The pipe leads NMP solvent from a diaphragm pump up to a filter's inlet tee. All positions lie in one upright plane: distance from the panel's centre line, then height.

- Start: (190, 723.5), pointing up, where a flange is welded on. End: (325, 1,300), also upright, welded to the tee.
- Both mating ends are 19.05 outside and 15.85 inside.
- Another pipe of the same size runs outward at height 870 and turns back through the panel at 180, on a bend of radius 38. A second does so at 970. Stay at least 20 clear of both.
- Flow up to 20 L/min, pulsing; pressure up to 0.69 MPa.
- High-purity solvent at 15 to 35 °C: no pockets, and nothing that sheds particles.
- An orbital welding head needs a straight length at each end.
- 80 a year.

Going straight up from the pump would pass only 4 from the bend of the pipe at height 870, so this one steps sideways first. It rises to 800, crosses to 325 and then climbs to the tee. The crossing's top is at 809.5, some 51 below the pipe above it.

One length of 316L tube, 19.05 x 1.6, is bent twice at radius 38. Elbows would add four welds, each a place for particles to lodge. The bore matches both neighbours, so there is no step at the joints. It is electropolished after bending.

The first straight is 38.5 long and the last 462, which leaves room for the welding head. Between the bends are 59 for the bender's clamp.

Pressure hardly matters: 0.69 MPa gives a hoop stress of 3.4 MPa. At 20 L/min the liquid moves at 1.7 m/s.

The model, in OpenSCAD:

```openscad
// Discharge pipe, laid flat: x is the distance from the panel's centre line, y the height.

$fn = 96;
eps = 0.01;

// 3/4 inch tube, wall 1.6
PIPE = 19.05;
PIPE_BORE = 15.85;
PIPE_R = 38;
TEE = 30;
FILTER_ROW = 1330;
FLANGE_L = 18;
GASKET_T = 1.5;
PORT = FLANGE_L + GASKET_T;
PUMP_U = 190;
PUMP_Z = 610;
RISER_U = 325;
PUMP_FLAT = 62;
MANIFOLD_H = 32;
PUMP_PORT = PUMP_FLAT + MANIFOLD_H;

DISCHARGE_PIPE = [
    [PUMP_U, PUMP_Z + PUMP_PORT + PORT],
    [PUMP_U, 800],
    [RISER_U, 800],
    [RISER_U, FILTER_ROW - TEE]
];

function along(a) = [cos(a), sin(a)];
function left(a) = [-sin(a), cos(a)];
function heading(from, to) = atan2(to.y - from.y, to.x - from.x);

// [point, heading] stations round one corner, entered at heading a and left at b
function bend(corner, a, b, radius, steps) =
    let (
        turn = b - a,
        side = sign(turn) * radius,
        centre = corner - radius * tan(abs(turn) / 2) * along(a) + side * left(a)
    )
    [for (i = [0 : steps])
        let (h = a + turn * i / steps)
        [centre - side * left(h), h]];

// Solid round bar along the filleted corners, each end lengthened by extra
module bent_bar(d, radius, corners, extra = 0) {
    last = len(corners) - 1;
    h = [for (i = [0 : last - 1]) heading(corners[i], corners[i + 1])];
    stations = [
        [corners[0] - extra * along(h[0]), h[0]],
        for (i = [1 : last - 1])
            each bend(corners[i], h[i - 1], h[i], radius, $fn / 4),
        [corners[last] + extra * along(h[last - 1]), h[last - 1]]
    ];
    n = $fn;
    rings = len(stations);

    polyhedron(
        points = [
            for (s = stations, j = [0 : n - 1])
                let (
                    t = 360 * j / n,
                    p = s[0] + d / 2 * cos(t) * left(s[1])
                )
                [p.x, p.y, d / 2 * sin(t)]
        ],
        faces = [
            [for (j = [0 : n - 1]) j],
            for (k = [0 : rings - 2], j = [0 : n - 1])
                let (m = (j + 1) % n)
                [k * n + j, (k + 1) * n + j, (k + 1) * n + m, k * n + m],
            [for (j = [n - 1 : -1 : 0]) (rings - 1) * n + j]
        ],
        convexity = 6
    );
}

module bent_tube(d, inner, radius, corners) {
    difference() {
        bent_bar(d, radius, corners);
        bent_bar(inner, radius, corners, extra = eps);
    }
}

bent_tube(PIPE, PIPE_BORE, PIPE_R, DISCHARGE_PIPE);
```
